- When a robot's shoulder axis runs past its range, this part stops the arm once and is then replaced.
- Energy to absorb: 543 J, and about 155 J more from the weight of the sinking arm, within 40 mm of travel.
- It stands on a column with a faced top 34 mm across and an M8 thread, 19 mm deep, in its middle.
- Measured from that face, the arm's lug first touches at 64 mm. It swings about the shoulder axis, which lies 133 mm to the side of the thread and 152 mm above the face, so the lug leans 4 degrees at the touch and about 17 when the arm has stopped. A soft plug with a 4 mm head sits in the part's upper end and takes light knocks.
- The column must never see more than 45 kN.
- A fitter changes it with one hexagon key.
- Splash and metal dust; 400 a year, plus spares.

The stop needs a nearly constant force over a long stroke, and a thin tube that folds up on itself gives that. I turn it from 6063-T6 bar, which is ductile enough to fold without splitting, and paint it.

The tube is 32 mm outside and 28.4 mm inside, a wall of 1.8 mm. Its section is π × 30.2 × 1.8 = 171 mm². At about 215 MPa it yields at 37 kN, so the first peak stays under the column's 45 kN. I estimate the folding force after that at 22 kN; 543 J then take 25 mm, and the arm's weight about 7 mm more. That force is for a straight push; the leaning lug folds one side first and lowers it. The whole 698 J within 40 mm need at least 17.5 kN on average. A drop test, with a lug that swings as the arm's does, has to confirm it.

The length of 60 mm follows from the touch height less the plug's head, and leaves 56 mm of tube above the floor. That floor is 4 mm thick with a 9 mm hole, so one M8 screw, reached through the open mouth, holds the cup. The mouth has a plain bore for the plug.

CAD program (CadQuery, mm):

```python
"""J2 crush cup."""

import cadquery as cq

CLEAR = {3: 3.4, 4: 4.5, 5: 5.5, 6: 6.6, 8: 9, 10: 11}  # ISO 273, medium


class Cup:
    """A tube of 6063-T6 that folds up under an overrun, and is then replaced. One screw holds its floor; a soft plug in its mouth takes light knocks."""

    d = 32
    bore = 28.4
    length = 60
    floor = 4
    m = 8


cup = Cup

result = (
    cq.Workplane("XY")
    .circle(cup.d / 2)
    .extrude(cup.length)
    .faces(">Z")
    .workplane()
    .hole(cup.bore, cup.length - cup.floor)
    .faces("<Z")
    .workplane()
    .hole(CLEAR[cup.m])
)
```
